The push handle of a floor robot is a bent steel tube, 28.6 mm in diameter, that slopes down to the rear by 14 degrees. Its front end comes down to the base by itself; this part supports it near the rear. Measured from the top of a steel base plate, 36.6 mm wide, the middle of the sloping tube is 88 mm up, straight above the part's foot. People push and pull with 300 N along the machine, and at worst all of it arrives here. Hands touch the joint, so it must be smooth and leave no gap. There are two handles, so 600 a year.

As a cantilever, the post sees 300 N × 88 mm = 26 N m. The handle's own tube size, 28.6 × 1.9 mm in S235, has a section modulus of 996 mm³, so the stress is 27 MPa. It also looks like one piece with the bow, and it leaves 4 mm of base plate on each side for the weld.

The tube is sawn square at the foot. The top is sawn with a 14 degree mitre and then coped with a 29 mm cutter along the same slope, so the bow lies in a close saddle that a weld fills all round. A square-cut end would touch only at a point or two.

Tubes of equal diameter would end in two knife-edged ears. The mitre cuts them off 5 mm short of the bow's middle, which leaves narrow lands that don't burn away in welding. The post is coated together with the handle.

The part in FreeCAD (millimetres):

```python
"""Handle post. Mitred and coped to the bow."""

import math
import FreeCAD as App
import Part
from FreeCAD import Vector


def tan(degrees):
    return math.tan(math.radians(degrees))


PLATE = 4.76
BIG_TUBE = 28.575
TUBE_WALL = 1.9
SHOULDER_Z = 818
HANDLE_LEGS = (-61, 131)
HANDLE_KNEE_Z = 959
HANDLE_SLOPE = 14


def ring(bore, d, z0, z1):
    outer = Part.makeCylinder(d / 2, z1 - z0, Vector(0, 0, z0))
    return outer.cut(Part.makeCylinder(bore / 2, z1 - z0, Vector(0, 0, z0)))


HANDLE_FOOT_Z = SHOULDER_Z + PLATE


def handle_z(y):
    return HANDLE_KNEE_Z - (y - HANDLE_LEGS[0]) * tan(HANDLE_SLOPE)


HANDLE_POST_H = handle_z(HANDLE_LEGS[1]) - HANDLE_FOOT_Z  # to the middle of the bow
COPE_D, COPE_LAND = 29, 5  # the ears of a coped tube end so far short of the other tube's middle
HANDLE_COPE_Z = HANDLE_POST_H + (COPE_D - BIG_TUBE) / 2  # the bow lies in the bottom of the saddle

post = ring(BIG_TUBE - 2 * TUBE_WALL, BIG_TUBE, 0, HANDLE_POST_H + 5)

# mitre, parallel to the bow
mitre = Part.makeBox(2 * BIG_TUBE, 2 * BIG_TUBE, BIG_TUBE, Vector(-BIG_TUBE, -BIG_TUBE, 0))
mitre.rotate(Vector(0, 0, 0), Vector(1, 0, 0), -HANDLE_SLOPE)
mitre.translate(Vector(0, 0, HANDLE_POST_H - COPE_LAND))
post = post.cut(mitre)

# saddle for the bow
bow = Vector(0, 1, -tan(HANDLE_SLOPE)).normalize()
cope = Part.makeCylinder(COPE_D / 2, 2 * BIG_TUBE, Vector(0, 0, HANDLE_COPE_Z) - bow * BIG_TUBE, bow)

result = post.cut(cope)
Part.show(result)
```
